- One side of a rolling cage round a toy quadcopter; two such sides and six rods make the cage. 400,000 a year.
- Datum: the wheel's axis, and a plane D across it, 24.5 mm from the toy's middle. Outward is positive.
- Hub: turns on a 2.25 mm pin with its shoulder at 17.1 mm. Barbs 3.0 mm across stand 3.8 mm beyond the shoulder. Some end float is wanted.
- Six rod ends, evenly spaced on a 96 mm circle: 1.9 mm pins, shoulders at -3.2 mm, barbs 2.6 mm across at +0.15 mm. Their collars are 3.3 mm wide and must not touch the floor.
- Rotors sweep to radius 40.5 mm at D, 35.5 mm at +8.5 and 24.5 mm at +13.8. Air must pass freely.
- Load: 0.15 N rolling; the 30 g toy also falls 1.5 m onto tiles.
- Room: 110 mm across, up to +30 mm.

The wheel must be light and open, and it must flex in a fall, so it is moulded in PA6. The rim is 100 mm across, which keeps the rod ends' collars 0.35 mm off the floor. It measures 2 × 1.5 mm and widens inward to 4.6 mm at each rod, where 3.2 mm deep bosses hold the 2 mm holes.

Six spokes of 1.4 × 1.2 mm rise in a 20.5 mm dome, clear of the rotors by over 4 mm. A small ring, 53 mm across, ties them together. A fall on the rim bends each spoke hard where the two meet, so its foot flares to 4.2 × 1.8 mm there.

The hub is 3.2 mm long with a 2.4 mm hole: 0.15 mm of play on the pin and 0.6 mm of end float. Both kinds of hole have a lead-in for the barbs. The mould parts along the rim and the domed spokes, so it needs no slides.

CAD program (CadQuery, mm):

```python
"""Wheel."""

import math
import cadquery as cq

WHEEL_D = 100
RIM_W, RIM_T, RIM_ROUND = 2, 1.5, 0.55
RODS, ROD_CIRCLE = 6, 48
PAD_R, PAD_HALF, PAD_RUNOUT, PAD_BLEND = 45.4, 4.5, 10, 6  # the rim widens inward at each rod
DOME_DEPTH, DOME_FLAT, DOME_R = 20.5, 20.6, 25.5  # centre line of a spoke: flat, then an arc down to the rim
SPOKE_W, SPOKE_T, SPOKE_ROUND, SPOKE_BLEND = 1.4, 1.2, 0.5, 1.4
FOOT_ROWS = [(-1.4, 4.6, 1.5, 0.3), (-RIM_T / 2, 6, 2.5, 0.3), (0, 4.2, 1.8, 0.05), (0.8, 2.6, 1.55, 0), (1.6, 1.95, 1.45, 0), (2.4, 1.55, 1.3, 0), (3.2, 1, 0.9, 0)]
RING_R, HUB_R = 25.8, 4.6
ROD_BOSS_D, HUB_BOSS_D, HUB_BLEND = 3.5, 4, 0.7
BOSS_LENGTH = 3.2  # of the hole that an arrowhead snaps through
SNAP_HOLE, HUB_HOLE = 2, 2.4
HUB_DIMPLE_D, HUB_DIMPLE = 3.8, 0.5
HUB_SEAT = DOME_DEPTH + SPOKE_T / 2 - HUB_DIMPLE


def dome_reach(z, lift=0):
    """Radius of the spokes' centre surface, grown by lift, at a height over the rim."""
    return DOME_FLAT + math.sqrt((DOME_R + lift) ** 2 - (z + DOME_R - DOME_DEPTH) ** 2)


def dome(lift, bottom):
    """All that lies under the spokes' centre surface, grown by lift."""
    foot = (dome_reach(bottom, lift), bottom)
    return (
        cq.Workplane("XZ")
        .moveTo(0, bottom)
        .lineTo(0, DOME_DEPTH + lift)
        .lineTo(DOME_FLAT, DOME_DEPTH + lift)
        .tangentArcPoint(foot, relative=False)
        .close()
        .revolve(360, (0, 0, 0), (0, 1, 0))
    )


def spoke_web():
    """Hub, six spokes and the small ring, cut from the dome and rounded."""
    foot = RIM_ROUND + 0.1 - RIM_T
    pattern = (
        cq.Sketch()
        .circle(RING_R + SPOKE_W / 2)
        .circle(RING_R - SPOKE_W / 2, mode="s")
        .circle(HUB_R)
    )
    for i in range(RODS // 2):
        pattern = pattern.rect(WHEEL_D, SPOKE_W, angle=i * 360 / RODS)
    reach = RING_R + 2 * SPOKE_W
    corners = cq.selectors.BoxSelector((-reach, -reach, -1), (reach, reach, 1))
    pattern = pattern.clean().vertices(corners).fillet(SPOKE_BLEND).reset()

    web = (
        cq.Workplane("XY", origin=(0, 0, -RIM_T))
        .placeSketch(pattern)
        .extrude(DOME_R)
        .intersect(dome(SPOKE_T / 2, foot))
        .cut(dome(-SPOKE_T / 2, foot - 1))
    )
    skins = [
        f
        for f in web.faces().vals()
        if f.geomType() == "REVOLUTION"
        or f.geomType() == "PLANE" and f.Center().z > DOME_DEPTH - SPOKE_T and abs(f.normalAt().z) > 0.99
    ]
    borders = [e for skin in skins for e in skin.Edges() if e.Center().z > foot + 0.01]
    outline = [e for e in borders if sum(e.isSame(other) for other in borders) == 1]
    return web.newObject(outline).fillet(SPOKE_ROUND)


def spoke_foot():
    rows = [
        cq.Wire.makeEllipse(
            thickness / 2,
            width / 2,
            cq.Vector(dome_reach(z) + shift, 0, z),
            cq.Vector(0, 0, 1),
            cq.Vector(1, 0, 0),
        )
        for z, width, thickness, shift in FOOT_ROWS
    ]
    return cq.Solid.makeLoft(rows)


def snap_hole(hole):
    """Cutter for a hole with a widened mouth, its upper face at z = 0."""
    return (
        cq.Workplane("XZ", origin=(0, 0, -BOSS_LENGTH))
        .polyline([
            (0, 0),
            (hole / 2 + 0.15, 0),
            (hole / 2, 0.3),
            (hole / 2, BOSS_LENGTH + 0.1),
            (0, BOSS_LENGTH + 0.1),
        ])
        .close()
        .revolve(360, (0, 0, 0), (0, 1, 0))
    )


inner = WHEEL_D / 2 - RIM_W
runout = math.sqrt(inner ** 2 - PAD_RUNOUT ** 2)
pad = [(PAD_R, PAD_HALF), (PAD_R, -PAD_HALF), (runout, -PAD_RUNOUT), (WHEEL_D, 0), (runout, PAD_RUNOUT), (PAD_R, PAD_HALF)]
opening = cq.Sketch().circle(inner)
for i in range(RODS):
    opening = opening.polygon(pad, angle=i * 360 / RODS, mode="s")
opening = opening.clean().vertices().fillet(PAD_BLEND).reset()

wheel = (
    cq.Workplane("XY", origin=(0, 0, -RIM_T))
    .circle(WHEEL_D / 2)
    .extrude(RIM_T)
    .cut(cq.Workplane("XY", origin=(0, 0, -RIM_T)).placeSketch(opening).extrude(RIM_T))
    .faces("|Z")
    .edges()
    .fillet(RIM_ROUND)
)
wheel = wheel.union(spoke_web())

foot = spoke_foot()
wheel = wheel.union(
    cq.Workplane("XY").polarArray(0, 0, 360, RODS).eachpoint(lambda loc: foot.moved(loc))
)

rod_bosses = (
    cq.Workplane("XY", origin=(0, 0, -BOSS_LENGTH))
    .polarArray(ROD_CIRCLE, 0, 360, RODS)
    .circle(ROD_BOSS_D / 2)
    .extrude(BOSS_LENGTH - RIM_T / 2)
)
hub_boss = (
    cq.Workplane("XY", origin=(0, 0, HUB_SEAT - BOSS_LENGTH))
    .circle(HUB_BOSS_D / 2)
    .extrude(BOSS_LENGTH)
)
hub_blend = cq.Solid.makeCone(
    HUB_BOSS_D / 2,
    HUB_BOSS_D / 2 + HUB_BLEND,
    HUB_BLEND,
    cq.Vector(0, 0, DOME_DEPTH - SPOKE_T / 2 - HUB_BLEND),
)
hub_dimple = cq.Solid.makeCone(
    HUB_DIMPLE_D / 2 - 0.2,
    HUB_DIMPLE_D / 2 + 0.2,
    2 * HUB_DIMPLE,
    cq.Vector(0, 0, HUB_SEAT),
)
wheel = wheel.union(rod_bosses).union(hub_boss).union(hub_blend).cut(hub_dimple)

rod_hole = snap_hole(SNAP_HOLE).val()
wheel = wheel.cut(snap_hole(HUB_HOLE).translate((0, 0, HUB_SEAT))).cut(
    cq.Workplane("XY").polarArray(ROD_CIRCLE, 0, 360, RODS).eachpoint(lambda loc: rod_hole.moved(loc))
)

result = wheel
```
